This small part ends the travel of a hoisted crossbeam at the top or bottom of its upright rail.

- The rail has a central track, 30.2 mm wide and 16 mm deep. A hole for an M12 screw lies on its centre line, 15 mm from the rail's end, with thread from 20 mm below the track's floor.
- The beam's shoe slides 0.1 mm off the rail's face and is 25 mm thick. It must meet the stop 30 mm from the rail's end.
- Worst load: 7.5 kN along the rail, if someone keeps pulling the hoist against the stop.
- It must come off so that the shoe can be taken out.
- Yearly need: 40.

The shoe passes over the rail's face, so the stop has to stand in the track and rise above it. A 30 mm cube does both: it fits the 30.2 mm track, which keeps it from turning, and stands 14 mm proud. With the hole in its middle, its working face lies 30 mm from the rail's end.

The shoe touches about 26 × 13.9 mm between the 2 mm bevels, so 7.5 kN presses with 21 MPa. C45 takes that without bruising.

One M12 socket screw holds it. Its head sits in a counterbore 20 mm wide and 13 mm deep, flush or below, and 17 mm of steel remains under it. The block is milled from bar and blackened, since paint would chip at the first knock.

The model, in OpenSCAD:

```openscad
// End stop.

$fn = 96;

STOP_L = 30;
STOP_H = 30;
FOLLOWER_D = 30;
CLEARANCE = 13.5;  // M12
CAP_HEAD = 18;
recess_d = CAP_HEAD + 2;
sunk = 13;
bevel = 2;
eps = 0.01;

// A hole down from the origin, with a recess for the screw's head.
module screw_hole(depth) {
    translate([0, 0, -depth - eps])
        cylinder(d = CLEARANCE, h = depth + 2 * eps);
    translate([0, 0, -sunk])
        cylinder(d = recess_d, h = sunk + eps);
}

// A rectangle about the origin with bevelled corners.
module oblong(x, y, bevel) {
    hull() {
        square([x - 2 * bevel, y], center = true);
        square([x, y - 2 * bevel], center = true);
    }
}

difference() {
    linear_extrude(STOP_H)
        oblong(STOP_L, FOLLOWER_D, bevel);
    translate([0, 0, STOP_H])
        screw_hole(STOP_H);
}
```
